On each side of a figure's round head there is a flat seat that needs a cover, styled as an ear disc. Twelve a year.

The seat is a round recess, 124.8 across, with a flat floor. The head's shell stands 4.8 above the floor at the recess's rim. Take the middle of the floor as datum. Two magnets, 8 across, lie flush in it, 51 to the left and right. Two screw wells, 10 across, open 30 above and 14 below the middle, or the other way up on the far side. Fitters reach the head's screws through them, so the disc must come off by hand and leave no mark.

It may stand up to 20 above the floor. The head turns at 90°/s; otherwise there is no load. Black, indoors, seen close to on the audience's side.

The disc must hold by itself yet come off without a tool, and the seat already offers two magnets. Two 8 × 3 mm magnets glued into its back, 51 mm from the centre, meet them. They hold it against the head's turning and also keep it from turning in the recess.

It is sintered in PA12, filled and painted black, which needs no tooling for a shape with this much relief.

At 124 mm across, it has 0.4 mm of play all round in the recess. The outer ring rests flat on the floor. Inside it, the back is hollowed 6 mm deep over a 68 mm circle, and the hollow widens to 80 mm across at the floor. The farther screw well reaches 35 mm from the middle, so the hollow spans both wells with 5 mm to spare and the ring doesn't touch their edges.

The front rises to 17 mm in the middle. A ring groove parts the domed boss from the rounded rim, so the disc reads as two pieces from the hall. The rim stands above the surrounding shell, which gives fingers an edge to pull.

The part in build123d (millimetres):

```python
"""Ear."""

from build123d import *

X, Y, Z = Vector(1, 0, 0), Vector(0, 1, 0), Vector(0, 0, 1)
UP = (Align.CENTER, Align.CENTER, Align.MIN)
SHELL_PLAY = 0.4
MAGNET = (8, 3)
EAR_D = 124
EAR_BOSS_D = 80
EAR_MAGNET_PCD = 102


def frame(origin, z, x):
    return Location(Plane(origin, x_dir=x, z_dir=z))


def facing(origin, z):
    """A place on a face whose outward direction is z."""
    return frame(origin, z, Y if abs(Vector(z).X) > 0.9 else X - Vector(z) * Vector(z).X)


def swung(vector, about, degrees):
    return vector.rotate(Axis((0, 0, 0), about), degrees)


def bolt_circle(pcd, count, z=0, start=0, way=Z):
    return [facing(swung(X * (pcd / 2), Z, start + 360 * k / count) + Z * z, way) for k in range(count)]


def posts(places, d, mode, length=150):
    with Locations(*places):
        Cylinder(d / 2, length, align=UP, mode=mode)


def magnet_pockets(places):
    posts(places, MAGNET[0] + SHELL_PLAY, Mode.SUBTRACT, MAGNET[1])


def ear_magnets(z=0, way=Z):
    return bolt_circle(EAR_MAGNET_PCD, 2, z, 0, way)


r, boss = EAR_D / 2, EAR_BOSS_D / 2
with BuildPart() as ear:
    with BuildSketch(Plane.XZ):
        with BuildLine():
            Polyline((0, 17), (0, 6), (boss - 6, 6), (boss, 0), (r, 0), (r, 7))
            ThreePointArc((r, 7), (r - 6, 12), (boss + 3, 14))
            Polyline((boss + 3, 14), (boss + 1, 10), (boss - 2, 10), (boss - 4, 13))
            ThreePointArc((boss - 4, 13), (boss / 2 - 2, 16), (0, 17))
        make_face()
    revolve(axis=Axis.Z)
    magnet_pockets(ear_magnets())

result = ear.part
```
